This cap closes the top of a fork leg and carries the hand screw that sets the spring's preload. Datum: the tube's top rim.

- Tube: 43 mm outside; M38 × 1 thread from 6.5 to 22 mm down, under a 38.5 mm sealing bore. The fork's upper crown, bored 43 mm, slides on over the fitted cap. The cap must come off with a spanner.
- Screw: a 10 mm stem with its own O-ring turns in the cap. Its 20 mm collar bears upward 15 mm down. A 16 mm washer, 2.4 mm down, and a 13 mm nut, which ends 3.2 mm above the rim, hold it from above.
- Knob: its underside is 3.8 mm up, with click pockets at 12.7 mm radius for a 4 mm ball on a spring 10.7 mm long.
- A spring pusher below must not turn. Its two 4 mm pins, 13 mm to each side, point up; their tips move between 0 and 15 mm down.
- Load: 980 N upward from the coil, plus shocks at full travel; air at 0.4 MPa. The lower leg hangs from the screw, so washer and nut also pull the cap down, with jolts at full extension.
- Outdoors. 4,000 a year.

Coil load and air pressure are small for a 38 mm thread, so 6061-T6 is enough. The hanging leg's pull goes through the washer to about 120 mm² of a floor 12.5 mm thick, which would yield only above 30 kN. I turn the cap from bar, mill a 32 mm hexagon, drill three holes and anodise it black.

A 42 mm flange stops on the tube's rim. Just under it a groove for a 36 × 1.5 O-ring seals in the smooth bore above the thread.

The stem's bore is 10 mm, with a 30° cone at its lower end to lead the O-ring in. Below it, a 21 mm recess takes the screw's collar. On top, a recess 19.5 mm wide and 6 mm deep sinks washer and nut below the knob and leaves room for a socket.

The ball and its spring drop into a 4.1 mm hole, 14 mm deep. Two blind 4.2 mm holes from below take the pusher's pins. They are deep enough for the pins' highest position, and still hold 3 mm of each pin at the lowest. They stop short of the top face, so no air escapes there.

The model, in OpenSCAD:

```openscad
// Preload cap.

$fn = 96;
eps = 0.01;

CAP_D = 42;
CAP_FLANGE = 1;
CAP_TOP = 3.5;
CAP_FLATS = 32;
CAP_THREAD = 38;
CAP_DEPTH = 18;
SEAT_DEPTH = 24;
SCREW_STEM_D = 10;
KEY_D = 4;
KEY_R = 13;
KEY_L = 24;
NUT_RECESS_D = 19.5;
NUT_RECESS_Z = -2.5;
BALL_D = 4;
DETENT_R = 12.7;
DETENT_DEPTH = 14;

// Half section through [diameter, height] corners, to be revolved.
module section(corners) {
    polygon([for (c = corners) [c[0] / 2, c[1]]]);
}

// Groove for an O-ring that seals in this bore: 20% squeeze.
module o_groove(bore, z, cord = 1.5, width = 2) {
    root = bore - 1.6 * cord;
    z0 = z - width / 2;
    z1 = z + width / 2;
    rotate_extrude()
        section([[root, z0], [bore, z0], [bore, z1], [root, z1]]);
}

// A drilled hole from the origin up, with its point.
module drilled(d, depth) {
    rotate_extrude()
        section([[0, -eps], [d, -eps], [d, depth], [0, depth + 0.3 * d]]);
}

CAP_SEAL_D = 38.5;
CAP_SEAL_Z = -3.2;
SEAL_LEAD = 0.5 / tan(30);  // a 30 degree cone leads an O-ring into its bore
PRELOAD_CAP = [
    [CAP_THREAD - 1.4, -CAP_DEPTH],
    [CAP_THREAD, 0.7 - CAP_DEPTH],
    [CAP_THREAD, -6],
    [CAP_SEAL_D - 0.1, -5.8],  // a narrow ledge is all chamfer
    [CAP_SEAL_D - 0.1, 0],
    [CAP_D - 1, 0],
    [CAP_D, CAP_FLANGE - 0.5],
    [CAP_D - 1, CAP_FLANGE],
    [36, CAP_FLANGE],
    [36, CAP_TOP - 0.3],
    [35.4, CAP_TOP],
];
PRELOAD_CAP_IN = [
    [21, -CAP_DEPTH],
    [21, 3 - CAP_DEPTH],
    [SCREW_STEM_D + 1, 3 - CAP_DEPTH],
    [SCREW_STEM_D, 3 - CAP_DEPTH + SEAL_LEAD],
    [SCREW_STEM_D, NUT_RECESS_Z],
    [NUT_RECESS_D, NUT_RECESS_Z],
    [NUT_RECESS_D, CAP_TOP],
];
KEYS = [[-KEY_R, 0], [KEY_R, 0]];  // two pins keep the pusher from turning
KEY_DEPTH = KEY_L - (SEAT_DEPTH - CAP_DEPTH) + 0.6;

module flats() {
    translate([0, 0, CAP_FLANGE])
        linear_extrude(CAP_TOP - CAP_FLANGE + eps)
            difference() {
                circle(r = CAP_FLATS);
                circle(d = CAP_FLATS / cos(30), $fn = 6);
            }
}

module detent() {
    translate([0, DETENT_R, CAP_TOP - DETENT_DEPTH])
        cylinder(r = BALL_D / 2 + 0.05, h = DETENT_DEPTH + eps);
}

difference() {
    rotate_extrude()
        section(concat(
            PRELOAD_CAP,
            [for (i = [len(PRELOAD_CAP_IN) - 1 : -1 : 0]) PRELOAD_CAP_IN[i]]
        ));

    o_groove(CAP_SEAL_D, CAP_SEAL_Z);
    flats();
    detent();

    for (p = KEYS)
        translate([p[0], p[1], -CAP_DEPTH])
            drilled(KEY_D + 0.2, KEY_DEPTH);
}
```
